Children's fingers should not reach the circuit board of a robot's ultrasonic sensor, so a plate in front of it is needed. It is also the robot's face. Measure from the midpoint between its two fixing points; x across, y up, in mm.
- Two hexagonal spacers, 4.7 across flats with M3 threads, end at x ±13.8, y 0. The plate rests on them.
- Two round transducers, 16 in diameter, stand at x ±13.25, y 21.1. They pass through the plate and must not touch it.
- The sensor's board, 45 × 20, is centred at y 21.1 and lies 4.3 behind the plate.
- A finger may push the top edge with 10 N.
- Indoor use, 1,000 a year, no tooling.

A flat plate guards only the board's front. I laser-cut it from smoked acrylic, which leaves a clean edge and needs no tool.

At 52 × 43 mm it reaches 3.5 mm past the sensor's board on each side. It reaches from 8 mm below the screws to 35 mm above them, and its corners have 4 mm radii. At 48 × 39 mm with 6 mm radii, the board's two top corners would stick out past the plate's by 0.1 mm, where a finger can touch them. Without a rim, the space between the plate and the sensor's carrier, 10 mm behind it, would also be open all round, and a finger that comes past the plate's edge would touch the board's edge. So the plate has a rim: three frames of the same 2.5 mm sheet, 3 mm wide, glued to its back. The rim clears the board by 0.5 mm at the sides and is 7.5 mm deep, which leaves 2.5 mm to the carrier, too narrow for a finger. The transducer holes are 16.8 mm, 0.4 mm clear all round. Two 3.4 mm holes take M3 pan-head screws.

Fixed only near its lower edge, the plate bends when a finger pushes the top. Through the two large holes just 18.4 mm of width remains. There, 10 N × 13.9 mm on 19 mm³ gives 7 MPa at a thickness of 2.5 mm, without the rim's help. At the screw line the stress is about the same. Both are far below acrylic's strength of roughly 70 MPa.

The part in build123d (millimetres):

```python
"""Face plate with its rim. The origin is the centre of the plate's back, 13.5 above the midpoint between its two fixing points."""

from build123d import *

M3_CLEAR = 3.4
POST_HOLE = 3.2
ACRYLIC = 2.5
FACE = (52, 43)
FACE_R = 4
RIM_W = 3
RIM_FRAMES = 3  # each as thick as the plate
FACE_SCREW_X = 13.8
FACE_SCREW_DROP = 13.5
EYE_D = 16
EYE_PITCH = 26.5
EYE_RISE = 7.6
EYE_PLAY = 0.8


def pierce(holes):
    """Takes round holes out of the sketch being drawn."""
    for d in {d for *_, d in holes}:
        with Locations(*[(u, v) for u, v, size in holes if size == d]):
            Circle(d / 2, mode=Mode.SUBTRACT)


FACE_HOLES = [(s * FACE_SCREW_X, -FACE_SCREW_DROP, POST_HOLE) for s in (-1, 1)]
EYE_HOLES = [(s * EYE_PITCH / 2, EYE_RISE, EYE_D + EYE_PLAY) for s in (-1, 1)]
size = FACE
radius = FACE_R
thickness = ACRYLIC
holes = [(x, y, M3_CLEAR) for x, y, _ in FACE_HOLES] + EYE_HOLES

with BuildPart() as part:
    with BuildSketch():
        RectangleRounded(*size, radius)
        pierce(holes)
    extrude(amount=thickness)
    # Rim, glued to the back, which keeps fingers from the board's edge
    with BuildSketch():
        RectangleRounded(*size, radius)
        RectangleRounded(size[0] - 2 * RIM_W, size[1] - 2 * RIM_W, radius - RIM_W, mode=Mode.SUBTRACT)
    extrude(amount=-RIM_FRAMES * thickness)

result = part.part
```
